- Protects a corner of a pallet robot's deck from scrapes by door posts and pallets; it is not a safety device. Datum: the deck's middle, and the floor.
- Deck: 10 mm plate, z 310 to 320, edges at x 432 and y 652, corner radius 65. 45 degree ramps start at y 416 and x 248 and lead to straight edges further in.
- M4 threads in its underside at (419, 445), (419, 570), (350, 639) and (275, 639).
- Adjoining edge strips stand 23 beyond the deck, from z 289 to 320.
- A cover's tongue, at x 430 and y 650, rises inside to z 298. Sensors 16 thick and 30 long sit on its outside at y 500 and x 330, up to z 306. In one of the two corners that take this part, a Wi-Fi antenna 56 long and 8 square sits there too, at y 552, up to z 298. All leave downward.
- Robot's limits: x 525, y 750.
- 800 a year.

The shape curves round the corner, runs into two ramps and has a rounded top, which neither folding nor an extrusion gives. At 800 a year I mould it in PC-ABS, tough and black right through, so scrapes show little.

It continues the strips' line, 23 mm beyond the deck and 31 high, as a 3 mm shell open at the bottom. The opening forms without slides in the mould, and lets tongue and sensors drop out. Between sensors and outer wall remain about 6 mm.

A ledge reaches 24 mm under the deck and takes the M4 screws from below, so none shows. Five ribs tie the wall to the roof. They start at z 300, above the tongue and 2 mm above the antenna, and stand beside the sensors. They are 1.4 mm thick at their free edges and, with draft, 2 mm at the roof, two thirds of the wall, which keeps sink marks small. All upright faces except the short screw holes have 1 degree of draft.

CAD program (build123d, mm):

```python
"""Bumper."""

from functools import cache
from math import radians, sqrt, tan
from build123d import *

DECK_X, DECK_Y, DECK_R = 432, 652, 65            # half sizes at the corners
DECK_Z, DECK_T = 310, 10
DECK_TOP = DECK_Z + DECK_T
RAMP_Y, RAMP_X, RAMP_R = 416, 248, 15            # where the 45 degree ramps leave the deck's corners, and their blend into the bumpers' faces
RIM_W, RIM_STEP, RIM_Z, RIM_T, RIM_R, RIM_GAP = 23, 24, 289, 3, 6, 0.3
RIM_SCREW = 13                                   # inside the deck's edge
BUMPER_SCREWS = [(DECK_X - RIM_SCREW, 445), (DECK_X - RIM_SCREW, 570), (350, DECK_Y - RIM_SCREW), (275, DECK_Y - RIM_SCREW)]
BUMPER_RIBS_Y, BUMPER_RIBS_X, BUMPER_RIB_Z = (475, 525, 575), (305, 355), 300
DRAFT = 1
CLEAR = {3: 3.4, 4: 4.5, 5: 5.5, 6: 6.6, 8: 9, 10: 11, 12: 13.5, 14: 15.5}       # ISO 273, medium
Z = Vector(0, 0, 1)
CUT = Mode.SUBTRACT
BASE = (Align.CENTER, Align.CENTER, Align.MIN)


def at_y(y):
    """Sketch plane (x, z) that extrudes toward -y."""
    return Plane.XZ.offset(-y)


def at_z(z):
    return Plane.XY.offset(z)


def facing(origin, way, across=None):
    """A place whose z axis points along way."""
    return Location(Plane(origin, x_dir=across, z_dir=way))


def outline(points, plane=Plane.XY):
    """A closed sketch through points (u, v); a third number rounds that corner."""
    with BuildSketch() as sketch:
        Polygon(*[p[:2] for p in points], align=None)
        for u, v, radius in (p for p in points if len(p) > 2):
            fillet(sketch.vertices().sort_by_distance((u, v, 0))[0], radius)
    face = sketch.face()
    return plane * (face if face.normal_at().Z > 0 else -face)


def pegs(starts, way, diameter, length, mode=Mode.ADD):
    """Adds a cylinder along way at each start."""
    with Locations(*[facing(start, way) for start in starts]):
        Cylinder(diameter / 2, length, align=BASE, mode=mode)


def holes(mouths, way, diameter, depth):
    pegs(mouths, way, diameter, depth, CUT)


def bumper_body(wall):
    """The rim's stepped section, smaller by wall, swept round the deck's corner. Its outside runs into the ramps by blends, and its top edge is rounded all along."""
    slope = tan(radians(DRAFT))
    top, step, outer, inner, tail = DECK_TOP - wall, DECK_Z - wall, RIM_W - wall, RIM_GAP + wall, wall - RIM_STEP
    section = [(tail, RIM_Z), (2 * RIM_W, RIM_Z), (2 * RIM_W, top), (inner + slope * DECK_T, top, 1), (inner, step), (tail + slope * (step - RIM_Z), step, 4 - wall)]
    over, ramp, blend = 2 * RIM_STEP, inner * sqrt(2), RAMP_R - wall
    plan = [(DECK_X - over, RAMP_Y - over + ramp), (DECK_X + outer, RAMP_Y + outer + ramp, blend), (DECK_X + outer, DECK_Y + outer, DECK_R + outer),
            (RAMP_X + outer + ramp, DECK_Y + outer, blend), (RAMP_X - over + ramp, DECK_Y - over)]
    with BuildPart() as body:
        extrude(outline(plan, at_z(RIM_Z)), top - RIM_Z, taper=DRAFT)
        fillet(body.edges().group_by(Axis.Z)[-1], RIM_R - wall)
        with BuildLine() as path:
            FilletPolyline((DECK_X, RAMP_Y - over), (DECK_X, DECK_Y), (RAMP_X - over, DECK_Y), radius=DECK_R)
        sweep(Pos(DECK_X, 0) * outline(section, at_y(RAMP_Y - over)), path.line, mode=Mode.INTERSECT)
    return body.part


@cache
def bumper_bodies():
    """The bumper's outside, and the room in it that the mould's core forms."""
    with BuildPart() as room:
        add(bumper_body(RIM_T))
        with BuildSketch(at_z(BUMPER_RIB_Z)):
            with Locations(*[(DECK_X + RIM_W / 2, y) for y in BUMPER_RIBS_Y]):
                Rectangle(RIM_W - 2, 1.4)
            with Locations(*[(x, DECK_Y + RIM_W / 2) for x in BUMPER_RIBS_X]):
                Rectangle(1.4, RIM_W - 2)
        extrude(amount=DECK_TOP - BUMPER_RIB_Z, taper=-DRAFT, mode=CUT)
    return bumper_body(0), room.part


outside, room = bumper_bodies()
with BuildPart() as bumper:
    add(outside)
    add(room, mode=CUT)
    holes([(*p, DECK_Z) for p in BUMPER_SCREWS], -Z, CLEAR[4], RIM_T)

result = bumper.part
```
